Three block magnets, 88 high, 24 wide and 10 mm thick, surround a sample tube, and this piece carries their flux round behind them and holds them in place. With x from the centre plane, y from the case's front edge and z from the magnets' lower ends, in mm, the pole faces lie at x ±18 (centred on y 17) and at y 47.6 (centred on x 0), each block sits on 0.1 of glue and pulls with about 300 N, and the field outside the case must stay under 30 mT. M3 x 10 screws come up 6.7 from a deck at z 0, at x ±31.3, y 12.5 and 40; at the same places above z 88, sockets take 3 mm dowels standing 8 proud. The case leaves x ±40, wires run behind y 66, the air is that of a lab at 4 to 40 °C, and 1,500 are built a year.

Flux wants an unbroken path of soft steel, so one S235 plate is laser cut and bent to a U, with no joint in the steel. At 6.35 mm thick I estimate 1.5 T in it, to be confirmed by measuring the field outside.

The U is open in front, though, and no thickness of plate shields that side. The side magnets end 5 mm behind the case's front edge, and for blocks of 1.3 T remanence I work out about 0.1 T there midway between them and 0.2 T right before them, against the 30 mT allowed. On the case's top, 12 mm above the magnets, it is about 0.06 T, which also misses. Steel over either opening would hide the tube or bar its way. What would keep people far enough off is a fixed clear guard on the case, open above, that stands 50 mm before the front and 30 mm off the sides and rises 30 mm over the top. At its outer faces and rim I work out under 25 mT, still to be measured all round; fingers that reach in for a tube meet more.

But the guard makes the product at least 88 + 2 x 30 = 148 mm wide, and its width is set at 88. Blocks of the same size that are weak enough to do without it, with 0.03 / 0.2 of the remanence or about 0.2 T, would draw the sample with a seventh of the force at best. So I find no cure within the brief, and the field outside the case misses its limit. The lead engineer has to choose between a wider product with the guard and weaker magnets; I advise the guard. This yoke suits either.

The inside faces lie at x ±28.1 and y 57.7, which is block plus glue. The inside bend radius is 8 mm, more than the plate's thickness, so the bend does not overstrain the steel. The flats run to y 49.7 on the legs and x ±20.1 at the back, well past the magnets' edges at 29 and 12, so every block seats flat. The legs begin at y 4, 1 mm ahead of the side magnets.

All holes sit in the middle of the plate's edges, with 1.7 mm of steel on either side. The lower ones are tapped M3, 8 mm deep. The upper ones are reamed to 2.98 mm for a press fit on the dowels. Zinc plating keeps rust off.

CAD program (OpenSCAD, mm):

```openscad
// Yoke.

$fn = 96;

MAGNET_T = 10;
MAGNET_L = 88;
GLUE = 0.1;
POLE_X = 18;
POLE_Y = 47.6;
YOKE_T = 6.35;
YOKE_R = 8;
YOKE_FRONT = 4;
YOKE_X = POLE_X + MAGNET_T + GLUE;
YOKE_Y = POLE_Y + MAGNET_T + GLUE;
YOKE_HOLES = [for (s = [-1, 1], y = [12.5, 40]) [s * (YOKE_X + YOKE_T / 2), y]];  // screws below, dowels above
// M3
TAP_D = 3;
TAP_DRILL = 2.5;
TAP_DEPTH = 8;
DRILL_DEPTH = 10;
DOWEL_REAM = 2.98;
EPS = 0.01;

module rounded_rectangle(x, y, radius) {
    offset(r = radius)
        square([x - 2 * radius, y - 2 * radius], center = true);
}

// The section of a plate bent round inside faces at x and y, on both sides of the origin.
module bent_plate(x, y, radius, thick) {
    difference() {
        rounded_rectangle(2 * (x + thick), 2 * (y + thick), radius + thick);
        rounded_rectangle(2 * x, 2 * y, radius);
    }
}

module yoke() {
    difference() {
        linear_extrude(height = MAGNET_L)
            intersection() {
                bent_plate(YOKE_X, YOKE_Y, YOKE_R, YOKE_T);
                translate([-YOKE_X - YOKE_T - 1, YOKE_FRONT])
                    square([2 * (YOKE_X + YOKE_T + 1), YOKE_Y + YOKE_T]);
            }
        for (at = YOKE_HOLES) {
            translate([at[0], at[1], -EPS]) {
                cylinder(d = TAP_D, h = TAP_DEPTH + EPS);
                cylinder(d = TAP_DRILL, h = DRILL_DEPTH + EPS);
            }
            translate([at[0], at[1], MAGNET_L - DRILL_DEPTH])
                cylinder(d = DOWEL_REAM, h = DRILL_DEPTH + EPS);
        }
    }
}

yoke();
```
